A tracked robot's hull needs a shelf over its right track that closes the gap between the tub and the removable deck and holds the deck's skirt. Take x to the rear, y out from the centreline and z up from the ground. The tub's 5 mm aluminium wall ends at z 405, with its inner face at y 227, from x -675 to 635. The track below reaches z 393. The deck's skirt has its inner face at y 434 from x -377 to 575, and takes M6 screws at x -337, -151, 98, 350 and 538, z 423. It comes down from above and needs play, which slotted shims at the screws and soft seals along the shelf's outer edge fill. Beyond the skirt the deck draws in, at the shelf's height, to y 304 at x -675 and y 298 at x 645. Its front sides lean in further down, to y 284 at x -675, z 327, and pass the shelf as the deck comes down. Battery clamps pull up with 500 N each at x 157 and 411, y 229. Mud and stones hit its underside. Build ten a year.

This is a long shelf with an upright edge, so I fold it from one 3 mm sheet of 5052, which welds to the aluminium tub. Its underside lies on the wall's top at z 405, which leaves 12 mm over the track. The shelf starts at y 227 and so covers the whole thickness of the wall. The battery clamps then pull almost in line with the wall and hardly bend the sheet.

The outer edge folds up into a lip 33 mm high with its face at y 428. That leaves 6 mm to the skirt, so the deck can come down past the heads of the nuts set in the lip. The five 9 mm holes take M6 rivet nuts. They are left out of the blank. After welding they are spotted through the deck's 6.6 mm holes and then, with the deck off, drilled to 9 mm, because a lip over 900 mm long won't stay exactly in place.

Both ends taper inside the deck's narrowing sides, to y 278 at the front and y 298 at the back. At the front that leaves 6 mm to the deck's lower edge as it passes.

The part in build123d (millimetres):

```python
"""Right fender."""

from math import radians, tan
from build123d import *

BEND_R = {2: 2, 3: 4, 5: 6.5}  # inner bend radius for each thickness
SKIN_T = 3
TUB_T = 5
TUB_Y = 232
BELLY_Z, FENDER_Z = 125, 405
FLOOR_Z = BELLY_Z + TUB_T
BOW = ((-592, FLOOR_Z), (-679, 328))  # foot and top, as x, z
STERN = ((596, FLOOR_Z), (630, FENDER_Z))
LIP_TOP = 438
SKIRT_GAP = 6
RIVET_NUT_HOLE = 9
DECK_Z, DECK_Y, DECK_FRONT, DECK_REAR = 510, 280, -385, 490
SHOULDER_ANGLE, NOSE_ANGLE, TAIL_ANGLE, CHIN_ANGLE = 18, 17, 31, 108
SKIRT_Y, SKIRT_Z = 437, 410
NOSE_L = 370
NOSE_Y = 272
CHIN_L = 92
TAIL_Y = 298
CHEEK_TOP_X = -405
CHEEK_FOOT_X = -377
SKIRT_SCREW_XS, SKIRT_SCREW_Z = (-337, -151, 98, 350, 538), 423
FLIP = Rot(180, 0, 0)


def meet(a, b, c):
    """The point where three planes meet."""
    (n1, d1), (n2, d2), (n3, d3) = [(p.z_dir, p.z_dir.dot(p.origin)) for p in (a, b, c)]
    return (n2.cross(n3) * d1 + n3.cross(n1) * d2 + n1.cross(n2) * d3) / n1.dot(n2.cross(n3))


def at_x(x):
    return Plane.YZ.offset(x)


def at_y(y):
    return Plane.ZX.offset(y)


def at_z(z):
    return Plane.XY.offset(z)


def setback(t, angle=90):
    """From the start of a bend to the sharp outer corner."""
    return (BEND_R[t] + t) * tan(radians(angle / 2))


class Panel:
    """One flat face of a sheet-metal piece. Its metal lies from z = 0 to t of its plane."""

    def __init__(self, plane, t, knee=None, half=0):
        self.plane, self.t, self.knee, self.half = plane, t, knee, half
        self.top = plane.offset(t)

    def flat(self, point):
        local = self.plane.to_local_coords(point) if isinstance(point, Vector) else Vector(point)
        return local.X, local.Y

    def point(self, x, y, z=0):
        return self.plane.from_local_coords((x, y, z))

    def across(self, y):
        """The plane square to the sheet, y from its root."""
        return Plane(self.point(0, y), z_dir=self.plane.y_dir)

    def on(self, points, lift=0):
        return [self.plane.location * Pos(*self.flat(p), self.t + lift) for p in points]

    def under(self, points):
        return [self.plane.location * Pos(*self.flat(p)) * FLIP for p in points]

    def bent(self, a, b, angle):
        """The flange beyond the edge a to b, which has the sheet on its left. A positive angle folds up."""
        a, b = self.point(*self.flat(a)), self.point(*self.flat(b))
        along, up, r = (a - b).normalized(), self.plane.z_dir, BEND_R[self.t]
        axis = Axis((a + b) / 2 + up * (self.t + r if angle > 0 else -r), along if angle > 0 else -along)
        turn = lambda v: v.rotate(Axis((0, 0, 0), axis.direction), abs(angle))
        plane = Plane(axis.position + turn((a + b) / 2 - axis.position), x_dir=along, z_dir=turn(up))
        return Panel(plane, self.t, ([a, b, b + up * self.t, a + up * self.t], abs(angle), axis), (a - b).length / 2)

    def bent_at(self, y, angle):
        return self.bent((self.half, y), (-self.half, y), angle)

    def bent_onto(self, face, angle):
        """The flange that this one needs to land on a face, and this one's length."""
        off = [face.to_local_coords(self.bent_at(y, angle).plane.origin).Z for y in (0, 1)]
        length = off[0] / (off[0] - off[1])
        return self.bent_at(length, angle), length

    def plate(self, outline):
        """Adds the panel and the bend at its root."""
        if self.knee:
            section, angle, axis = self.knee
            revolve(Face(Wire.make_polygon(section)), axis, angle)
        extrude(Face(Wire.make_polygon([self.point(*self.flat(p)) for p in outline])), self.t, dir=self.plane.z_dir)

    def flange(self, length, *beyond):
        """Adds a flange as wide as its bend; beyond gives the rest of its outline, if it isn't square."""
        self.plate([(-self.half, 0), (self.half, 0), *(beyond or [(self.half, length), (-self.half, length)])])

    def holes(self, d, points):
        with BuildSketch(self.plane) as holes:
            with Locations(*map(self.flat, points)):
                Circle(d / 2)
        extrude(holes.sketch, self.t, mode=Mode.SUBTRACT)

    def slots(self, long, wide, points, angle=0):
        with BuildSketch(self.plane) as slots:
            with Locations(*map(self.flat, points)):
                SlotOverall(long, wide, rotation=angle)
        extrude(slots.sketch, self.t, mode=Mode.SUBTRACT)

    def window(self, outline, r):
        with BuildSketch(self.plane) as window:
            Polygon(*outline, align=None)
            fillet(window.vertices(), r)
        extrude(window.sketch, self.t, mode=Mode.SUBTRACT)


INSIDE_Y = TUB_Y - TUB_T
TOP = Panel(at_z(DECK_Z - SKIN_T), SKIN_T)
TOP_Y = DECK_Y - setback(SKIN_T, SHOULDER_ANGLE)
TOP_OUTLINE = [(DECK_FRONT, -TOP_Y), (DECK_REAR, -TOP_Y), (DECK_REAR, TOP_Y), (DECK_FRONT, TOP_Y)]
SHOULDERS = {-1: TOP.bent(*TOP_OUTLINE[:2], -SHOULDER_ANGLE), 1: TOP.bent(*TOP_OUTLINE[2:], -SHOULDER_ANGLE)}
NOSE = TOP.bent(TOP_OUTLINE[3], TOP_OUTLINE[0], -NOSE_ANGLE)
TAIL = TOP.bent(*TOP_OUTLINE[1:3], -TAIL_ANGLE)
SKIRT_IN = at_y(SKIRT_Y - SKIN_T)
CHIN_IN = NOSE.bent_at(NOSE_L, -CHIN_ANGLE).plane


def plane_through(a, b, c):
    return Plane(a, x_dir=b - a, z_dir=(b - a).cross(c - a))


CHEEK_TOP = meet(SHOULDERS[1].plane, SKIRT_IN, at_x(CHEEK_TOP_X))
CHEEK_FOOT = Vector(CHEEK_FOOT_X, SKIRT_Y - SKIN_T, SKIRT_Z)
NOSE_TIP = meet(NOSE.plane, CHIN_IN, at_y(NOSE_Y))
NOSE_CHEEK = Panel(plane_through(CHEEK_TOP, CHEEK_FOOT, NOSE_TIP), SKIN_T)
TAIL_CORNER = meet(SHOULDERS[1].plane, TAIL.plane, SKIRT_IN)
CHIN_FOOT = meet(CHIN_IN, NOSE.bent_at(NOSE_L, -CHIN_ANGLE).across(CHIN_L), NOSE_CHEEK.plane)
LIP_Y = SKIRT_Y - SKIN_T - SKIRT_GAP  # the outer face of the fender's lip
FENDER_Y = LIP_Y - setback(SKIN_T)
FENDER_TIP = meet(NOSE_CHEEK.plane.offset(-3), at_z(CHIN_FOOT.Z + 30), at_x(BOW[1][0] + 4))
FENDER_EDGE = [(STERN[1][0] + TUB_T, TAIL_Y), (TAIL_CORNER.X - 6, FENDER_Y), (CHEEK_FOOT_X + 4, FENDER_Y), (FENDER_TIP.X, FENDER_TIP.Y - 8)]

floor = Panel(at_z(FENDER_Z), SKIN_T)
with BuildPart() as fender:
    floor.plate([(FENDER_EDGE[-1][0], INSIDE_Y), (FENDER_EDGE[0][0], INSIDE_Y), *FENDER_EDGE])
    lip = floor.bent(*FENDER_EDGE[1:3], 90)
    lip.flange(LIP_TOP - FENDER_Z - setback(SKIN_T))
    lip.holes(RIVET_NUT_HOLE, [Vector(x, SKIRT_Y, SKIRT_SCREW_Z) for x in SKIRT_SCREW_XS])

result = fender.part
```
